This piece carries a phone gimbal's whole head on its pan motor. Datum: centre of the rotor's end face; z up, y backward.

- Rotor: 32 mm across, four M2.5 holes on 9.5 mm radius, countersunk screws 6 mm long. A 6 mm wire nose rises 2.8 mm from its bore.
- Handle rim below: top at z -2.6.
- Arm behind: a channel 16.2 mm wide inside, rising backward at 45°. Its screw seats face down and back, at x ±5: y 27.9, z 9.8 and y 33.2, z 15.1. Screws are 2.2 mm, countersunk. A round motor housing ends the channel, 10.5 mm up the slope from the upper pair. Its upright end, 21 mm wide, stands at y 20.2.
- Lock nose: 4 mm wide, y 22.4 to 24.9, rises to z 0.4.
- Cap on top: spigot 36.1 x 1.5 mm, 2.7 mm high above it. Another arm sweeps past at z 9.2.
- Four 0.8 mm wires cross to the channel.
- Load 0.8 N m, without springiness that upsets the motor control.
- 50,000 a year.

Stiffness settles the material. Aluminium A380 is about ten times as stiff as filled nylon, and die casting makes the shape at this volume. It is painted.

A 40 mm disc sits on the rotor with a 2.4 mm floor, which leaves 3.6 mm of each screw in the rotor. Its underside is at z -1.8, 0.8 mm above the handle. Its rim rises to z 5.4, so the cap ends at 8.1, under the sweeping arm. The recess inside the rim takes the cap's spigot and the wires, which leave through a 5.4 mm groove.

From the disc a tongue 15.7 mm wide and 5 mm thick rises at 45° into the arm's channel and closes its open side. At a row of screw holes, with the countersinks counted as lost, about 7 mm of width remains: 800 / (7 x 5² / 6) = 27 MPa, far below the metal's yield of about 160.

A notch at the tongue's foot takes the lock's nose. The slanted screw holes are drilled in a jig, since they lie across the casting's draw.

The model, in OpenSCAD:

```openscad
// Pan hub. Its tongue lies in the pan arm's channel and closes it. Here the rotor's end face is at z = 5.6, not at 0.

$fn = 96;
eps = 0.01;

// degrees: usual, and on faces that fit
DRAFT = 1;
FINE = 0.6;
CLEAR = 2.4;
POD_R = 20;
BORE_R = 18.2;
MOTOR_R = 16;
ROTOR_Z = 5.6;
FLOOR_Z = 8;
ROTOR_SCREWS = [[9.5, 0], [-9.5, 0], [0, 9.5], [0, -9.5]];
LOCK_PAD = 21.8;
CENTRE_Z = 296;
PAN_Z = 188;
ROLL_LEAN = 45;
ROLL_SEAM = -85;
AHEAD = 11;  // the tilt axis stands ahead of the pan axis, so that the phone balances the roll motor
PAN_ARM_W = 21;
PAN_CHAMFER = 2.7;
PAN_LOW = 3.8;
PAN_TOP = 11;
TONGUE_Z = -13;
TONGUE_TOP = -8;
TONGUE_SCREWS = [for (x = [-5, 5], y = [-30.5, -38]) [x, y]];
LIP_Y = POD_R + 0.2;

tongue_end = -55;
tongue_root = -POD_R - 0.4;

// A drafted pad or pocket, w x h at z0, with corners of radius r.
module block(w, h, z0, z1, at, r, draft = DRAFT) {
    translate([at[0], at[1], z0])
        hull()
            for (x = [-1, 1], y = [-1, 1])
                translate([x * (w / 2 - r), y * (h / 2 - r), 0])
                    cylinder(h = z1 - z0, r1 = r, r2 = r - (z1 - z0) * tan(draft));
}

// A round boss or recess that narrows upwards.
module drafted_disc(r, height, draft) {
    cylinder(h = height, r1 = r, r2 = r - height * tan(draft));
}

// A sharp-cornered block that narrows upwards.
module drafted_rect(w, h, height, draft) {
    inset = 2 * height * tan(draft);
    linear_extrude(height = height, scale = [(w - inset) / w, (h - inset) / h])
        square([w, h], center = true);
}

// A hole down from z = 0, with a 90 degree countersink.
module csk_hole(d, head_d, depth) {
    translate([0, 0, -depth])
        cylinder(h = depth + eps, d = d);
    translate([0, 0, -head_d / 2])
        cylinder(h = head_d / 2 + eps, r1 = 0, r2 = head_d / 2 + eps);
}

// For the pan lock's nose.
module pan_notch() {
    block(4.7, 6, PAN_LOW - eps, PAN_LOW + 2.5, [0, LOCK_PAD + 3.1], 0.5, draft = 3);
}

// the underside of the tongue, square to the leaning roll axis
module tongue_plane() {
    translate([0, -AHEAD, CENTRE_Z - PAN_Z])
        rotate([ROLL_LEAN, 0, 0])
            translate([0, 0, ROLL_SEAM + TONGUE_Z])
                children();
}

module tongue() {
    tongue_plane()
        translate([-9, tongue_end, 0])
            cube([18, tongue_root - tongue_end, TONGUE_TOP - TONGUE_Z]);
}

module channel() {
    translate([0, 0, PAN_LOW])
        drafted_rect(15.7, 140, 40 - PAN_LOW, FINE);
}

module disc() {
    translate([0, 0, PAN_LOW])
        drafted_disc(POD_R, PAN_TOP - PAN_LOW, DRAFT);
}

module lip() {
    block(PAN_ARM_W - 0.4, 6, PAN_LOW, PAN_TOP - PAN_CHAMFER, [0, LIP_Y - 3.1], 0.5);
}

module rotor_recess() {
    translate([0, 0, PAN_LOW - eps])
        drafted_disc(MOTOR_R + 1 + eps * tan(5), ROTOR_Z - PAN_LOW + eps, 5);
}

module top_recess() {
    translate([0, 0, PAN_TOP + eps])
        mirror([0, 0, 1])
            drafted_disc(BORE_R - 0.025 + eps * tan(1.2), PAN_TOP - FLOOR_Z + eps, 1.2);
}

module wire_groove() {
    translate([0, POD_R, PAN_TOP + 1])
        mirror([0, 0, 1])
            drafted_rect(5.4, 8, PAN_TOP + 1 - FLOOR_Z, 3);
}

module hub() {
    difference() {
        union() {
            intersection() {
                tongue();
                channel();
            }
            disc();
            lip();
        }
        rotor_recess();
        top_recess();
        wire_groove();
        pan_notch();

        // holes for the wires and screws in the floor that stands on the rotor
        translate([0, 0, PAN_LOW])
            cylinder(h = FLOOR_Z - PAN_LOW + eps, d = 7);
        for (p = ROTOR_SCREWS)
            translate([p[0], p[1], FLOOR_Z])
                csk_hole(2.7, 5.7, FLOOR_Z - PAN_LOW);

        // tongue screws, countersunk from below
        tongue_plane()
            for (p = TONGUE_SCREWS)
                translate([p[0], p[1], 0])
                    mirror([0, 0, 1])
                        csk_hole(CLEAR, 4.2, TONGUE_TOP - TONGUE_Z + 1);
    }
}

hub();
```
